- Outer wall of a pressurised connection box behind a robot's foot. All supplies enter here.
- Datum: the box's centre; seen from outside, x runs to the left and y down.
- Box walls: 3 mm aluminium sheet, 348 × 268 outside. The joint must be gas-tight.
- Power socket M50 × 1.5 at (−100, 70), data socket M25 × 1.5 at (−100, −40), M8 earth stud at (−100, −100).
- Purge controller at (76, −10): 190 × 228 × 185, 5.5 kg, held from inside by four M6 at ±55, ±90 from its centre. Its air and wires pass within Ø36 on that centre.
- The box's own flange lies behind. Its two lowest screws, M6 at (±110, 146), are driven from the front.
- Below the box, space is free to y = 280.
- Heavy plugs are screwed on and off by hand.
- Yearly need: 60.

The sockets screw straight into the plate, so thread length sets its thickness. In 8 mm, the M50 × 1.5 gets five turns. The same thickness carries the controller, whose 5.5 kg hang about 93 mm out and make only 5 Nm.

5052 sheet welds well to the aluminium walls, and a seam all round makes the joint tight. The outline is cut by laser and the edges are broken on the mill. Threads and screw holes are made in a jig.

The plate is 348 wide, flush with the walls, and 358 high. Its lower 90 mm hang below the box as an apron. That apron lies in front of the two lowest flange screws, so it has two Ø16 holes for the driver.

Four Ø6.6 holes take the controller's screws, and one Ø36 port leads its air and wires inside.

The part in OpenSCAD (millimetres):

```openscad
// Connection plate.

$fn = 96;
eps = 1;

CLEARANCE_M6 = 6.6;
GLAND_D = 50;
SHEET_T = 3;
BEND_R = 6;
FLANGE_T = 8;
BASE_HOOD = [174, 134];  // half sizes
APRON_H = 90;
SOCKETS = [[[-100, 70], GLAND_D], [[-100, -40], 25]];  // motors, data
EARTH_TAP = [-100, -100];
EARTH_D = 8;
PURGE_SPOT = [76, -10];
PURGE_HOLES = corners(55, 90, PURGE_SPOT);
PURGE_PORT_D = 36;
DRIVER_HOLES = [[110, 146], [-110, 146]];  // in the apron, before the two lowest screws
DRIVER_D = 16;

function corners(x, y, about = [0, 0]) =
    [for (s = [[1, -1], [1, 1], [-1, 1], [-1, -1]]) about + [s[0] * x, s[1] * y]];

module rounded(low, size, radius) {
    translate(low + [radius, radius])
        offset(r = radius)
            square(size - 2 * [radius, radius]);
}

module drilled(spots, d) {
    for (p = spots)
        translate([p[0], p[1], -eps])
            cylinder(d = d, h = FLANGE_T + 2 * eps);
}

difference() {
    linear_extrude(FLANGE_T)
        rounded(-BASE_HOOD, 2 * BASE_HOOD + [0, APRON_H], BEND_R + SHEET_T);

    drilled(PURGE_HOLES, CLEARANCE_M6);
    drilled([PURGE_SPOT], PURGE_PORT_D);
    drilled(DRIVER_HOLES, DRIVER_D);
    drilled([EARTH_TAP], EARTH_D);
    for (s = SOCKETS)
        drilled([s[0]], s[1]);
}
```
